One link of the track of a 4.05 kg model tank. Eighty identical links close into a loop on each side. 3,200,000 are needed a year.

- Hinge pins: steel, 1.2 mm across and 37.6 mm long, pushed in from the outer side. They must stay in without heads.
- Track width 38 mm, pitch 10.3 mm.
- Sprocket: 12 teeth, pins on a 19.9 mm radius, over a drum of 17.5 mm radius. Its teeth stand in two rings, 16.3 to 18.7 mm either side of the track's middle, and are 2.7 mm thick at the pin line.
- Road wheels are pairs of discs with a gap of 4.8 mm on the track's middle, at least 10 mm deep. The link must keep the track on them.
- The track bends 32 degrees a link round the idler.
- Pull: 19 N working, 31 N peak.
- Dry, dusty ground; no lubrication.
- It should look like a tank's link, with two recessed pads and connectors at the ends.

The link has to hinge unlubricated on steel, so I mould it in acetal. The mould parts through the pin holes, and two slides core them.

Two end connectors, 3 mm wide, reach to the next pin. They are 7 mm long overall, which leaves 3.3 mm between neighbours for the 2.7 mm teeth. Their bores are 1.16 mm and grip the pin; the link's own knuckle has 1.4 mm and turns. That bore is shifted 0.07 mm, so its play adds only 0.03 mm to the pitch under pull. At 31 N each end connector's neck, the weakest section, bends by up to 15.5 × 1.7 = 26 N mm, about 14 MPa.

On the sprocket a link's middle lies at 19.2 mm radius, so 1.7 mm from pins to wheel side just meets the drum. Knuckles of the same radius let the track fold.

A horn 5 mm high and 2.4 mm thick runs between the discs with 1.2 mm each side. A small recess in the tread thins the link above its root. The centre connector is an open hook and needs no side core.

The part in CadQuery (millimetres):

```python
"""Track link. Its own pin lies at x = 0, the next link's at x = PITCH; the tread is +z."""

import math
import cadquery as cq

PRESS = 0.04  # interference of a press fit
TRACK_W = 38
PITCH = 10.3
KNUCKLE, TREAD = 1.7, 2.3  # from the pins to the wheel side and to the ground side
PAD_HALF, PAD_END, PAD_FLOOR, PAD_RIB = 15.8, 7.8, 1.1, 1
BAR_FROM, BAR_TO = -1.3, 1.7  # the raised cross bar
CONNECTOR_W, CONNECTOR_FROM, LINK_PLAY = 3, 6.7, 0.2
BORE_SHIFT = 0.07  # puts the play on the pin's idle side, so that the pitch holds under pull
HORN_X, HORN_L, HORN_T, HORN_H = 4.6, 4.6, 2.4, 5
HORN_CORE = (1.6, 1.2, 2.2)
WEDGE_BOLT, DUMMY_PIN = (0.8, 0.5), 0.4  # on each connector: its bolt's radius and height, the depth of its second pin's end
TRACK_PIN_D = 1.2


def horn_core():
    (length, width, depth), x = HORN_CORE, HORN_X - 0.9
    more = 2 * depth * math.tan(math.radians(5))
    return (
        cq.Workplane("XY", origin=(x, 0, PAD_FLOOR))
        .workplane(invert=True)
        .rect(length + more, width + more)
        .extrude(depth, taper=5)
    )


slot = CONNECTOR_W / 2 + LINK_PLAY
link = cq.Workplane("XZ").circle(KNUCKLE).extrude(PAD_HALF, both=True)
link = link.union(
    cq.Workplane("XZ")
    .polyline([(0, -KNUCKLE), (PAD_END - 0.7, -KNUCKLE), (PAD_END, -0.9), (PAD_END, 0), (PAD_END - 0.2, TREAD), (BAR_FROM + 0.2, TREAD), (BAR_FROM, 0)])
    .close()
    .extrude(PAD_HALF, both=True)
)

# necks between the pads and the end connectors
neck = (
    cq.Sketch()
    .push([(CONNECTOR_FROM, 0)])
    .circle(KNUCKLE)
    .reset()
    .push([(PAD_END + 1, 0)])
    .rect(3, 4, mode="s")
    .reset()
)
link = link.union(cq.Workplane("XZ").placeSketch(neck).extrude(TRACK_W / 2 - 1, both=True))

# the two recessed pads
pads = (
    cq.Workplane("XY", origin=(0, 0, TREAD))
    .workplane(invert=True)
    .pushPoints([((BAR_TO + PAD_END - PAD_RIB) / 2, way * (PAD_HALF + slot) / 2) for way in (1, -1)])
    .rect(PAD_END - PAD_RIB - BAR_TO, PAD_HALF - slot - 2 * PAD_RIB)
    .extrude(TREAD - PAD_FLOOR, taper=8)
)
link = link.cut(pads)
link = link.cut(
    cq.Workplane("XY", origin=(0, 0, PAD_FLOOR)).box(3 * PITCH, 2 * slot, TREAD, centered=(True, True, False))
)
link = link.cut(cq.Workplane("XY").box(2 * (KNUCKLE + LINK_PLAY), 2 * slot, 3 * TREAD))  # takes the last link's centre connector

for y in (0, (TRACK_W - CONNECTOR_W) / 2, (CONNECTOR_W - TRACK_W) / 2):
    x = (CONNECTOR_FROM + PITCH) / 2
    link = link.union(
        cq.Workplane("XZ", origin=(x, y, 0))
        .slot2D(PITCH - CONNECTOR_FROM + 2 * KNUCKLE, 2 * KNUCKLE)
        .extrude(CONNECTOR_W / 2, both=True)
    )
    link = link.union(
        cq.Workplane("XY", origin=(x, y, KNUCKLE)).polygon(6, 2 * WEDGE_BOLT[0]).extrude(WEDGE_BOLT[1])
    )
for way in (1, -1):
    link = link.cut(
        cq.Workplane("XZ", origin=(CONNECTOR_FROM, way * TRACK_W / 2, 0))
        .circle(TRACK_PIN_D / 2)
        .extrude(DUMMY_PIN, both=True)
    )

horn = (
    cq.Workplane("XY", origin=(HORN_X, 0, -KNUCKLE))
    .rect(HORN_L, HORN_T)
    .workplane(offset=-HORN_H)
    .rect(HORN_L / 3, HORN_T / 2)
    .loft()
)
link = link.union(horn).cut(horn_core())

bores = (
    cq.Workplane("XZ")
    .moveTo(BORE_SHIFT, 0)
    .circle((TRACK_PIN_D + LINK_PLAY) / 2)
    .moveTo(PITCH, 0)
    .circle((TRACK_PIN_D - PRESS) / 2)
    .extrude(TRACK_W / 2, both=True)
)
link = link.cut(bores)

# the centre connector hooks over the pin, so that it needs no side core
hook = (
    cq.Workplane("XZ", origin=(PITCH, 0, -KNUCKLE / 2))
    .slot2D(KNUCKLE + TRACK_PIN_D + 0.1, TRACK_PIN_D + 0.1, 90)
    .extrude(slot, both=True)
)
link = link.cut(hook)

result = link
```
